A robot's wrist tilts between two cheeks. On the side away from the drive it turns on a hollow journal, and the last motor's leads leave through it. Design that journal; 400 a year.

Distances run outward from its seat in the wrist.
- Seat: bore 66 mm, 8 mm deep, four M3 threads on a 58 mm circle. A 51 mm hole in its floor opens into the wrist; the earth screw's head, tag and washer, 8 mm across, must lie within it.
- Lip seal 50 × 60 × 4, from 9 to 13 mm.
- Ball bearing 50 × 65 × 7, from 14 to 21 mm. It needs 0.5 mm of float, then a snap ring for 50 mm shafts, 1.5 mm thick.
- Two motor plugs, 9 × 7 mm, must pass one after the other.
- A rubber disc 42 mm across and 5 mm thick grips the leads, starting 9 mm out, and must not slide inward. A plastic lining follows it in the same bore.
- An M4 earth screw, 6 mm long under its head, goes in from the wrist's inside, with 1.5 mm of tag and washer under it.
- Bearing load 500 N across the axis.

A lip seal and a sliding bearing ring both ask for a hard, smooth track, so the ring is C45, turned from hollow bar, with its journal hardened and ground to 49.98 mm.

The bore has two steps. Outside it is 42 mm, for the rubber disc and the lining. The first 9 mm are only 32 mm wide: that shelf stops the disc, still lets a plug through, and gives enough metal for a blind M4 thread 6 mm deep, 20.5 mm off the axis.

The wall is 4 mm, and 3.4 mm under the snap ring's groove. The groove is 48.8 mm across and 1.6 mm wide and starts 21.5 mm out, which gives the bearing its 0.5 mm. The journal runs on to 24.5 mm to back the groove.

The flange is 65.97 mm across, so it slides into its seat and centres there. It is 4 mm thick, with four 3.4 mm holes. A 2 mm relief at its shoulder frees the grinding wheel.

CAD program (FreeCAD, mm):

```python
"""Wrist ring."""

import math
import FreeCAD as App
import Part
from FreeCAD import Vector

SLIP = 0.03
FLOAT = 0.02
RELIEF_W, RELIEF = 2, 0.6  # the run-out at a ground shoulder, and what it takes off the diameter
PITCH = {3: 0.5, 4: 0.7, 5: 0.8, 6: 1, 10: 1, 16: 1.5}
CLEARANCE = {3: 3.4, 4: 4.5, 5: 5.5, 6: 6.6}
FORE_RIM = 58
RING_BEARING = (50, 65, 7)
RING_X, RING_D, RING_T, RING_BORE, RING_L, RING_PCD, RING_GROOVE = 37, 66, 4, 42, 24.5, 58, (48.8, 1.6)
RING_STEP = (32, 9)
SNAP_RING_ROOM = 0.5
TAG_T = 1
LOCK_WASHER = (4.3, 8, 0.5)


def tap_drill(m):
    return m - PITCH[m]


def turned(profile):
    """A solid of revolution about z, from (radius, z) corners."""
    points = [Vector(r, 0, z) for r, z in profile]
    face = Part.Face(Part.makePolygon(points + points[:1]))
    return face.revolve(Vector(0, 0, 0), Vector(0, 0, 1), 360)


def stepped(start, steps, way, lead):
    """The corners (radius, z) of a row of steps, outside (way 1) or inside (way -1), with a chamfer on each edge that stands out."""
    corners, before = [], None
    for (d, end), after in zip(steps, [step[0] for step in steps[1:]] + [None]):
        first, last = (lead if other is None else max(min(lead, way * (d - other) / 4), 0) for other in (before, after))
        if first:
            corners.append((d / 2 - way * first, start))
        corners += [(d / 2, start + first), (d / 2, end - last)]
        if last:
            corners.append((d / 2 - way * last, end))
        start, before = end, d
    return corners


SNAP_RING_AT = FORE_RIM - RING_X + SNAP_RING_ROOM
outside = stepped(0, [(RING_D - SLIP, RING_T), (RING_BEARING[0] - RELIEF, RING_T + RELIEF_W), (RING_BEARING[0] - FLOAT, SNAP_RING_AT),
                      (RING_GROOVE[0], SNAP_RING_AT + RING_GROOVE[1]), (RING_BEARING[0] - FLOAT, RING_L)], 1, 0.3)
inside = stepped(0, [RING_STEP, (RING_BORE, RING_L)], -1, 0.3)
blank = turned(outside + inside[::-1])

above = 0.2
cutters = []

# ring bolts
for k in range(4):
    angle = math.radians(45 + 90 * k)
    place = Vector(RING_PCD / 2 * math.cos(angle), RING_PCD / 2 * math.sin(angle), -above)
    cutters.append(Part.makeCylinder(CLEARANCE[3] / 2, RING_T + 2 * above, place))

# earth bolt, M4 x 6, tapped from below
m, length, grip = 4, 6, TAG_T + LOCK_WASHER[2]
depth = math.ceil(2 * (length - grip + 1.5 * PITCH[m])) / 2
core, floor = tap_drill(m) / 2, depth + 2 * PITCH[m]
tap = turned([(0, -above), (m / 2, -above), (m / 2, depth), (core, depth), (core, floor), (0, floor + core * math.tan(math.radians(20)))])
cutters.append(tap.translated(Vector(-20.5, 0, 0)))

result = blank.cut(cutters)
Part.show(result)
```
